Inside a ball head, a hand-turned screw must lift a plastic cup against the ball. Your part sits between them and turns the sideways push into lift. It must let go by itself when the screw is backed off.

Take the floor it slides on as height zero and the head's axis as x = 0. The M4 screw comes from −x, its centre 3.5 mm up, and its tip stands at x = −5.7 when tight. The cup has a channel 8.4 mm wide with a roof sloped at 30°. The roof is 2.2 mm up at the axis, rises toward the screw and ends at x = +1.2. All this lies in a round bore of 17 mm, and the part needs room to back away by about 1 mm.

The screw pushes with 1 kN, and the lift is about the same. The contact is greased. Quantity: 200,000 a year.

A small block under steady compression, with one sloped face, suits zinc die casting: it comes out to size and needs only tumbling.

It is 8 mm wide, which leaves 0.2 mm a side in the channel, and 8.5 mm long, from x = −6.5 to +2. The height falls from about 6 mm at the back to 1 mm at the nose, along the cup's 30° roof. Some 58 mm² of roof, seen from above, carries the lift: about 1000/58 = 17 MPa, which a plastic cup can bear. The slope releases as long as the friction angles of floor and roof add up to less than 30°, and grease keeps them well below that.

The back has a notch 4.5 mm wide and 0.8 deep for the screw's tip. It gives the tip an upright face to push on, where the rest of the back leans by the 1° of draft.

CAD program (CadQuery, mm):

```python
"""Wedge. Here z = 0 is the ball's centre, 13 mm above the floor that the wedge slides on."""

import cadquery as cq

PLUG_TOP = -13
RAMP, RAMP_Z, WEDGE_W, WEDGE_BACK, WEDGE_NOSE = 30, -10.8, 8, -6.5, 2
LOCK_Z = -9.5
LOCK_D = 4
LOCK_TIP = -5.7

above_ramp = (
    cq.Workplane("XY", origin=(0, 0, RAMP_Z))
    .transformed(rotate=(0, RAMP, 0))
    .rect(40, 40)
    .extrude(20)
)

# notch for the screw's tip
notch = cq.Workplane("XY", origin=(LOCK_TIP - 3, 0, LOCK_Z - LOCK_D / 2 - 0.3)).box(
    3, LOCK_D + 0.5, 6, centered=(False, True, False)
)

wedge = (
    cq.Workplane("XY", origin=(0, 0, PLUG_TOP))
    .center((WEDGE_BACK + WEDGE_NOSE) / 2, 0)
    .rect(WEDGE_NOSE - WEDGE_BACK, WEDGE_W)
    .extrude(7, taper=1)
    .cut(above_ramp)
    .cut(notch)
)

result = wedge
```
